The body of a sprung phone clamp turns on an arm and forms the jaw that does not move; 30,000 a year. From its back on the turning axis (x across the phone, y toward it), a 21 mm friction washer bears at y 0, the arm's 11 mm hole runs from y −1.5 to a steel washer at −3.8, and a stud with a 7 mm hexagon and a head 10 across and 2 thick seats at y 2.3. In front, a cover 29.8 wide and 1.5 thick ends at y 10 and x 31.4 with screws at x ±22, its 2 mm end wall closes the body's open end at x −26.5, two rods with 6.6 mm heads run at z ±10.5, y 5.05 and end at x 33.2, and phones up to 9 mm thick press on a 1.5 mm pad at x 31.5 with 19 N; a shelf 52 mm from the axis limits the swing, and the joint takes 20 N sideways.

One PC-ABS moulding combines bearing, spring box and fixed jaw, so no joint lies between the fixed jaw and the pivot. The stud is moulded in: its hexagon takes the torque, and a 13.6 mm boss surrounds its head.

A spigot 10.8 mm across runs in the arm's hole and carries the side load. It is 3.4 mm long and ends 0.4 mm short of the steel washer, so the nut squeezes the friction faces and not the spigot.

The floor is 1.6 mm thick, with ribs between the rod channels and the middle. Pockets under the fixed jaw take the rod heads when the clamp is shut, which saves width. The jaw rises to y 28 and hooks 4.5 mm inward, 3 mm past the pad's face, which leaves almost 12 mm of depth for the phone. That undercut and the pockets need a lifter in the mould. Overall height is 37 mm, and the corners swing within 40 mm of the axis.

The model, in build123d:

```python
"""Clamp housing."""

from math import cos, radians, sin, tan
from build123d import *

RIB = 1.2
FINE_DRAFT = 0.6  # degrees, on ribs, bosses and bores
TRIPOD_D = 6.35
TRIPOD_PITCH = 1.27
STUD_POINT = 0.7
ARM_T = 4.0
WASHER_PROUD = 0.8
JOURNAL_D = 10.8
KEY_SUNK = 1.0
CLAMP_W, CLAMP_H, CLAMP_T, CLAMP_CORNER, CLAMP_EDGE = 71.0, 33.6, 10.0, 4.5, 2.4
HORN_H, HORN_Y, HORN_RAMP_Y, HOOK_Y, HOOK = 37.0, 28.0, 16.0, 20.0, 4.5
SCOOP_Y, SCOOP_W = 18.3, 18.0
HOUSING_END = -26.5
END_WALL = 2.0
JAW_X = HOUSING_END - END_WALL
JAW_PAD_T = 1.5
JAW_SEAT_X = JAW_X + 1.0
OPENING = 56.0
FIXED_X = JAW_SEAT_X + OPENING + 2 * JAW_PAD_T
CLAMP_FLOOR, CLAMP_WALL, COVER_T, COVER_W = 1.6, 1.8, 1.5, 29.8
COVER_Y = CLAMP_T - COVER_T
COVER_SCREW_X = 22.0
COVER_SCREW = 2.0
STUD_SEAT, ROLL_HEAD_D, ROLL_HEAD, ROLL_AF, ROLL_STUD_L = 2.3, 10.0, 2.0, 7.0, 13.5
ROLL_KEY_L = STUD_SEAT + WASHER_PROUD + ARM_T  # the hexagon ends inside the keyed washer
ROD_Y, ROD_Z, CHANNEL = (CLAMP_FLOOR + COVER_Y) / 2, 10.5, 7.0
ROD_HEAD_D = 6.6
ROD_HEAD = 1.0
SPRING_L = 58.7
ROD_X = HOUSING_END + SPRING_L
UP = (Align.CENTER, Align.CENTER, Align.MIN)
DOWN = (Align.CENTER, Align.CENTER, Align.MAX)
CUT = Mode.SUBTRACT


def polar(r, angle):
    return r * cos(radians(angle)), r * sin(radians(angle))


def lean(height, angle=FINE_DRAFT):
    return height * tan(radians(angle))


def across(y):
    """The plane at y with x to the right and z up; its normal is -y."""
    return Plane.XZ.offset(-y)


def outline(corners):
    """A face through corners (x, y) or (x, y, radius)."""
    with BuildSketch() as sketch:
        Polygon(*[c[:2] for c in corners], align=None)
        for x, y, radius in (c for c in corners if len(c) == 3):
            fillet(sketch.vertices().sort_by_distance((x, y, 0))[0], radius)
    face = sketch.sketch.face()
    return face if face.normal_at().Z > 0 else -face


def posts(places, d, start, end, mode=Mode.ADD, angle=FINE_DRAFT):
    """Drafted round posts or holes along z: d across at start, narrower at end."""
    height = abs(end - start)
    with Locations(*[(x, y, start) for x, y in places]):
        Cone(d / 2, d / 2 - lean(height, angle), height, rotation=(0 if end > start else 180, 0, 0), align=UP, mode=mode)


def drafted(face, plane, amount, angle=FINE_DRAFT):
    """A prism from a face laid on plane, narrowing as it leaves the plane."""
    prism = Solid.extrude(face, (0, 0, abs(amount)))
    prism = prism.draft(prism.faces().sort_by(Axis.Z)[1:-1], Plane.XY, angle)
    return plane.location * (prism if amount > 0 else prism.mirror(Plane.XY))


def rect(x0, x1, y0, y1, radius=0):
    return outline([(x, y, radius) if radius else (x, y) for x, y in ((x0, y0), (x1, y0), (x1, y1), (x0, y1))])


def hexagon(flats):
    return outline([polar(flats / 2 / cos(radians(30)), 60 * k) for k in range(6)])


def sharp_edges(part):
    """Edges at which the faces meet at more than 20 degrees."""
    normals = {}
    for face in part.faces():
        for edge in face.edges():
            normals.setdefault(edge, []).append(face.normal_at(edge @ 0.5))
    return [edge for edge, pair in normals.items() if len(pair) == 2 and pair[0].get_angle(pair[1]) > 20]


def turned(corners):
    """A solid of revolution about z from corners (r, z) or (r, z, radius)."""
    return Solid.revolve(Plane.XZ.location * outline(corners), 360, Axis.Z)


STUD_BLANK = round(TRIPOD_D - 0.65 * TRIPOD_PITCH, 2)


def rolled_shank(start, thread, end):
    """A 1/4-20 UNC shank along z; its rolled thread ends in a neck."""
    r, neck = TRIPOD_D / 2, STUD_BLANK / 2
    return turned([(0, start), (neck, start), (neck, thread), (r, thread), (r, end - STUD_POINT), (r - STUD_POINT, end), (0, end)])


ROLL_THREAD = ROLL_KEY_L + TRIPOD_PITCH


def make_roll_stud():
    # Along +z from under its head. The hexagon keys it to the housing and to the washer
    with BuildPart() as part:
        Cylinder(ROLL_HEAD_D / 2, ROLL_HEAD, align=DOWN)
        extrude(hexagon(ROLL_AF), ROLL_KEY_L)
        add(rolled_shank(ROLL_KEY_L, ROLL_THREAD, ROLL_STUD_L))
    return part.part


def side_view(half):
    """A face on the yz plane from its upper half."""
    return outline([*half, *((c[0], -c[1], *c[2:]) for c in reversed(half))])


def horns(inset=0.0):
    """Upper half of a jaw's side view from its ramp on: a horn, and the scoop beside it."""
    return [(HORN_RAMP_Y, HORN_H / 2 - inset, 12), (HORN_Y - inset, HORN_H / 2 - 0.2 - inset, 3.5 - inset),
            (HORN_Y - inset, SCOOP_W / 2 + 1 + inset, 3.5 - inset), (SCOOP_Y - inset, SCOOP_W / 2 - 1 + inset, 5 + inset)]


def hook(face, way, reach):
    """Plan of a jaw's face from its hook on, which reaches toward the middle of the clamp."""
    tip = face + way * reach
    return [(face, HOOK_Y, 5), (tip, HORN_Y - 2.2, 2), (tip, HORN_Y + 3)]


def outer_edges(part, open_x):
    """The sharp edges of a jaw's blank, but for those of its open end at x."""
    return [e for e in sharp_edges(part) if abs(e.center().X - open_x) > 0.3]


def seam(y):
    """A point of the drafted face where the housing meets the cover's end wall."""
    return HOUSING_END + lean(y - COVER_Y), y


x, inner, back = CLAMP_W / 2, ROD_Z + CHANNEL / 2, across(CLAMP_FLOOR)
boss, r, spigot = STUD_SEAT + ROLL_HEAD, JOURNAL_D / 2, WASHER_PROUD + ARM_T - KEY_SUNK - 0.4
with BuildPart() as room:  # for springs and rods
    extrude(Plane.YZ.offset(JAW_X).location * side_view([(CLAMP_FLOOR, inner, 1.2), (COVER_Y, inner + 0.1)]), FIXED_X - JAW_X)
    extrude(outline([(FIXED_X - lean(COVER_Y), 0), (x, 0), (FIXED_X, COVER_Y)]), CLAMP_H, both=True, mode=CUT)
    extrude(rect(JAW_X, FIXED_X, COVER_Y, CLAMP_T), COVER_W / 2 + 0.1, both=True)
    with Locations(*[(ROD_X + ROD_HEAD + 0.2, ROD_Y, z) for z in (ROD_Z, -ROD_Z)]):  # the rods' heads rest under the fixed jaw
        Cylinder(ROD_HEAD_D / 2 + 0.1, 2.5, rotation=(0, 90, 0), align=DOWN)
with BuildPart() as part:
    extrude(Plane.YZ.location * side_view([(-1, CLAMP_H / 2 - 0.3), (CLAMP_T, CLAMP_H / 2, 12), *horns()]), x + 1, both=True)
    plan = outline([seam(0), (x - lean(HOOK_Y), 0, CLAMP_CORNER), (x, HOOK_Y + 1, 8), (FIXED_X - HOOK, HORN_Y + 3), seam(HORN_Y + 3)])
    extrude(plan, HORN_H, both=True, mode=Mode.INTERSECT)
    fillet(outer_edges(part.part, HOUSING_END), CLAMP_EDGE)
    extrude(outline([(JAW_X, CLAMP_T), (FIXED_X, CLAMP_T), *hook(FIXED_X, -1, HOOK), (JAW_X, HORN_Y + 3)]), HORN_H, both=True, mode=CUT)
    add(room.part, mode=CUT)
    # ribs, screw bosses, and the boss and spigot round the moulded-in roll stud
    for z in (ROD_Z - (CHANNEL + RIB) / 2, (CHANNEL + RIB) / 2 - ROD_Z):
        add(drafted(rect(HOUSING_END + 0.1, FIXED_X - HOOK - 2.5, z - RIB / 2, z + RIB / 2), back, CLAMP_FLOOR - boss))
    with Locations(Rot(-90, 0, 0)):
        screws = [(COVER_SCREW_X, 0), (-COVER_SCREW_X, 0)]
        posts([(0, 0)], ROLL_HEAD_D + 2 * CLAMP_WALL, CLAMP_FLOOR, boss)
        posts(screws, 4.4, CLAMP_FLOOR, COVER_Y)
        posts(screws, 0.8 * COVER_SCREW + 0.05, COVER_Y, CLAMP_FLOOR - 0.3, CUT)
        add(turned([(0, 0), (r, 0), (r - lean(spigot), 0.4 - spigot), (r - 0.4, -spigot), (0, -spigot)]))
    add(make_roll_stud().moved(Location((0, STUD_SEAT, 0), (90, 0, 0))), mode=CUT)

result = part.part
```
